Inside a telescopic boom a coiled cable lies in a plastic duct, held at its rear end by this part. Heights are from the boom's centreline, sideways sizes from its middle plane.

- Duct: PVC, 44.45 mm outside, 1,700 mm long, centred 10 mm up. Its far end slides in another duct. With its cable it weighs about 2 kg.
- Boom roof: inner face 103 mm up and 9 mm thick, with two holes for M6 screws from above, 26 mm to each side.
- A rope drum's end face stands 32.7 mm to one side, up to 47 mm above and below centre.
- A rope sheave passes beneath, reaching up to 26 mm below centre.
- Along the boom, 30 mm are free.
- The hanger and duct go in from the boom's rear as one.
- 12 a year.

The load is only about 20 N, so the neighbours draw this piece. It hangs from the roof as a flat plate, 66 mm wide at the top to leave metal round two M6 threads at ±26 mm. It narrows downward: beside the drum it is at most 31 mm from the middle, which leaves about 2 mm. The bottom edge stops 20 mm below centre, 6 mm above the passing sheave, and its corners are rounded to 20 mm.

The duct sits in a 44.7 mm bore. The 0.25 mm of play takes glue, and at least 6.5 mm of metal remains round it.

A thickness of 12.7 mm gives the glue some length and the edge enough width for M6 threads 13 mm deep. The piece is milled from 6061 plate and tapped in a jig. Threads here, not nuts, let the screws be driven from outside the closed boom.

The model, in build123d:

```python
"""Duct hanger."""

import math
from build123d import *

T13 = 12.7
PITCH = {3: 0.5, 4: 0.7, 5: 0.8, 6: 1, 8: 1.25, 10: 1.5, 12: 1.75, 16: 2, 24: 2}  # M24 is fine
CORE = {3: 2.5, 4: 3.3, 5: 4.2, 6: 5, 8: 6.8, 10: 8.5, 12: 10.2, 16: 14, 24: 22}
OUTER = dict(size=(176, 224, 50), room=(156, 206, 39), rear=-1420, front=625, strip=-1260)  # width, height, bevel
TAIL_DUCT = (44.45, 1.5, 1700)
HARNESS_V = 10


def on(point, way):
    return Plane(point, z_dir=way).location


def spots(points, z=0, way=1):
    return [on((x, y, z), (0, 0, way)) for x, y in points]


def both(size, about=0):
    return about - size, about + size


DUCT_SCREWS = both(26)
DOWN = (Align.CENTER, Align.CENTER, Align.MAX)
CUT = Mode.SUBTRACT


def outline(*corners):
    """A polygon through corners (x, y) or (x, y, radius)."""
    with BuildSketch() as shape:
        Polygon(*[c[:2] for c in corners], align=None)
        for x, y, radius in (c for c in corners if len(c) > 2):
            fillet(shape.vertices().sort_by_distance((x, y, 0))[0], radius)
    return shape.sketch


def bore(d, places, depth):
    with Locations(*places):
        Cylinder(d / 2, depth, align=DOWN, mode=CUT)


def blind(d, places, depth):
    """A drilled hole that ends in the drill's point."""
    point = d / 2 / math.tan(math.radians(59))
    bore(d, places, depth)
    with Locations(*[p * Pos(0, 0, -depth) for p in places]):
        Cone(0, d / 2, point, align=DOWN, mode=CUT)


def tap(m, places, depth):
    """A blind thread, with three pitches of core hole under it."""
    blind(CORE[m], places, depth + 3 * PITCH[m])
    bore(m, places, depth)


top = OUTER["room"][1] / 2
with BuildPart() as hanger:
    extrude(outline((-28, HARNESS_V - 30, 20), (28, HARNESS_V - 30, 20), (33, top), (-33, top)), T13)
    bore(TAIL_DUCT[0] + 0.25, spots([(0, HARNESS_V)], T13), T13)
    tap(6, [on((x, top, T13 / 2), (0, 1, 0)) for x in DUCT_SCREWS], 13)

result = hanger.part
```
